Live parts of a mains supply come within 2.4 mm of its earthed steel lid, and we want insulation on the lid's underside. Datum is the case's front left corner, x right and y back, in mm.

The lid's flat underside runs from x 2.5 to 83.9. At the front, a flange of the base lies against it back to y 10.5. At the rear, the lid has a notch from y 192.1. The fan takes x 42.4 to 82.4 back to y 28.8 and is dropped in from above.

An earthing spring 0.1 thick lies against the lid at x 18.3 to 32.5, y 25 to 47. It works through a window at y 34 to 44.4 that your part must close from below, and its rear ends must stay free to slide. Flame-retardant. 50,000 a year.

A flat sheet is enough, since nothing here needs a raised side. I use 0.4 mm flame-retardant polycarbonate film with adhesive everywhere but at the spring, cut on a steel-rule die. It still leaves nearly 2 mm of air above the tallest live part.

The sheet is 80.4 mm wide, 0.5 mm inside the flat of the lid at each side, and runs from y 14 to 190. That clears the base's flange by 3.5 mm and stops short of the rear notch. The corner at the fan is cut away with 2 mm of room to the left of the fan and behind it.

There is no opening at the spring's window: the film runs straight across and closes it, and the spring's free ends slide between film and lid. Corners are rounded by 2 mm so that they do not lift.

The part in FreeCAD (millimetres):

```python
"""Top liner. Lies under the cover and closes the spring's window."""

import FreeCAD as App
import Part
from FreeCAD import Vector

WIDTH = 86.4
T = 0.8  # the case's steel sheet; the fan stands behind its front
FAN = 40
FAN_DEPTH = 28
FAN_X = 62.4
FAN_REAR = T + FAN_DEPTH
LINER_T = 0.4
TOP_LINER_Y = (14, 190)


liner = Part.makeBox(
    WIDTH - 6, TOP_LINER_Y[1] - TOP_LINER_Y[0], LINER_T, Vector(3, TOP_LINER_Y[0], 0)
)
fan_notch = Part.makeBox(
    FAN + 4, FAN_REAR + 2, LINER_T, Vector(FAN_X - (FAN + 4) / 2, 0, 0)
)
liner = liner.cut(fan_notch)

upright = [e for e in liner.Edges if e.BoundBox.ZLength > LINER_T / 2]
result = liner.makeFillet(2, upright)
Part.show(result)
```
